A small motor sets a mower's cutting height through a lead screw. This gear turns the screw.
- It meshes with a nylon pinion: module 1, 24 teeth, 20° pressure angle, 6 mm wide, 30 mm from the screw's axis.
- Above the mounting bridge (height 0) the pinion's teeth stand at 2.8 to 8.8 mm.
- The screw's end is 4.8 mm across, with a flat 1.9 mm from its axis between heights 1.3 and 10. A small shoulder at 1.3 can carry the gear.
- Free height above the bridge: 12 mm.
- Torque 0.06 N m while lifting, and up to 0.5 N m for a moment when the nut meets an end stop. About 70 rpm, a few moves a day.
- No lubrication after assembly. 20,000 a year.

The centre distance settles the teeth: 2 × 30 / 1 − 24 = 36. Acetal runs dry against nylon with little wear, and moulding makes the teeth without cutting.

At an end stop the tooth force is 0.5 / 0.018 = 28 N. On a 6 mm face that is about 12 MPa at the root, so the teeth have plenty in hand.

The flat on the shaft is the hard-worked place. Half of it, 1.47 mm wide, presses at a mean arm of 0.73 mm: 500 / 0.73 / (1.47 × 7.5) = 62 MPa for that moment, which is near acetal's limit. The hub therefore reaches 1.5 mm below the teeth, down to the screw's shoulder, and grips over 7.5 mm. The bore is 4.72 mm, a light press fit.

Recesses on both faces leave a 2.4 mm web. Rim and hub walls are nearly the same thickness, so the gear shrinks evenly and stays round. All teeth lie in one half of the mould, with no parting line across them.

The model, in CadQuery:

```python
"""Lift gear. The underside of its teeth lies on z = 0, which is 2.8 mm above the bridge."""

import math
import cadquery as cq

FINE_DRAFT = 0.6  # the hub's outside
SCREW_END_D = 4.8
MODULE = 1
GEAR_TEETH = 36
GEAR_W = 6


def lean(height, angle):
    return abs(height) * math.tan(math.radians(angle))


def polar(r, angle):
    return r * math.cos(math.radians(angle)), r * math.sin(math.radians(angle))


def peg(root, tip, d, angle=FINE_DRAFT):
    """A round boss or core pin: d across at its tip, wider at its root."""
    return cq.Solid.makeCone(
        d / 2 + lean(tip - root, angle), d / 2, abs(tip - root),
        cq.Vector(0, 0, root), cq.Vector(0, 0, math.copysign(1, tip - root)),
    )


def gear_outline(teeth, backlash=0.25):
    """Involute teeth of 20 degrees, one of them along +x."""
    pitch = MODULE * teeth / 2
    base, root, tip = pitch * math.cos(math.radians(20)), pitch - 1.25 * MODULE, pitch + MODULE

    def involute(r):
        a = math.acos(min(1, base / r))
        return math.degrees(math.tan(a) - a)

    def half(r):
        return math.degrees((math.pi * MODULE / 2 - backlash / 2) / (2 * pitch)) + involute(pitch) - involute(r)

    radii = [root + (tip - root) * k / 4 for k in range(5)]
    outline = cq.Workplane("XY").moveTo(*polar(root, -half(root)))
    for k in range(teeth):
        middle = 360 * k / teeth
        rise = [polar(r, middle - half(r)) for r in radii]
        fall = [polar(r, middle + half(r)) for r in reversed(radii)]
        outline = (
            outline.spline(rise[1:], includeCurrent=True)
            .lineTo(*fall[0])
            .spline(fall[1:], includeCurrent=True)
        )
        if k < teeth - 1:
            outline = outline.lineTo(*polar(root, middle + 360 / teeth - half(root)))
    return outline.close()


bore = SCREW_END_D
foot = 1.5

rim = MODULE * (GEAR_TEETH / 2 - 3.6)
gear = gear_outline(GEAR_TEETH).extrude(GEAR_W)
for z, way in ((0, -1), (GEAR_W, 1)):
    gear = gear.cut(peg(z, GEAR_W / 2 + way * 1.2, 2 * rim, 2))
for tip in (-foot, GEAR_W):
    gear = gear.union(peg(GEAR_W / 2, tip, bore + 4.4))

bore_r = (bore - 0.08) / 2
flat = bore / 2 - 0.52
half_flat = math.sqrt(bore_r**2 - flat**2)
d_bore = (
    cq.Workplane("XY", origin=(0, 0, -foot))
    .moveTo(flat, -half_flat)
    .lineTo(flat, half_flat)
    .threePointArc((-bore_r, 0), (flat, -half_flat))
    .close()
    .extrude(foot + GEAR_W)
)

result = gear.cut(d_bore)
```
